Wanted: the hand lever for a small cam lock on a blade holder.

- It lies on a flat of the lock's hub, 10 mm long along the shaft and 11.3 mm across it. One countersunk M3 x 8 screw holds it in the middle of that flat, and needs 4 mm of thread in the hub.
- The screw's head must not stand out, as fingers slide over it.
- The hand pulls or pushes square to the flat, with 50 N at 37 mm from the screw.
- The lever swings 30°.
- It gets wet with meltwater and is wiped daily.
- 600 a year.

A straight bar is enough: 10 mm wide like the flat, 4 mm thick, and reaching 42 mm from the screw, so that a fingertip finds room round the 37 mm point. A tail reaches 11 mm to the other side.

The thickness follows from the screw. Of its 8 mm, 4 lie in the lever and 4 in the hub's thread, and the countersink still leaves a full rim below the head.

The weakest section is at that countersink. The hand's 50 N x 37 mm = 1.85 N m there; counting only the 3.3 mm of width beside the head, the stress is about 210 MPa. Mild steel would be near its limit, so the lever is stainless steel 1.4462, which yields at 460 MPa or more.

It is laser cut with 2 mm corners. The hole is drilled and countersunk in a jig, then the part is tumbled and left bright.

Blackened 42CrMo4 would be strong enough too, but it doesn't stand the meltwater: blackening protects steel only while it is oiled, and the daily wiping takes the oil off, so the lever would rust. The stainless steel needs neither oil nor coating.

The model, in CadQuery:

```python
"""Long lever, of stainless steel 1.4462, left bright."""

import cadquery as cq

LEVER_W = 10
LEVER_T = 4

tail = 11
reach = 42
size = 3

part = (
    cq.Workplane("XY", origin=(0, -tail, 0))
    .box(LEVER_W, tail + reach, LEVER_T, centered=(True, False, False))
    .edges("|Z")
    .fillet(2)
)

# Seats for ISO 10642 heads.
part = (
    part.faces(">Z")
    .workplane(origin=(0, 0, LEVER_T))
    .cskHole(3.4, 2.24 * size, 90)
)

result = part
```
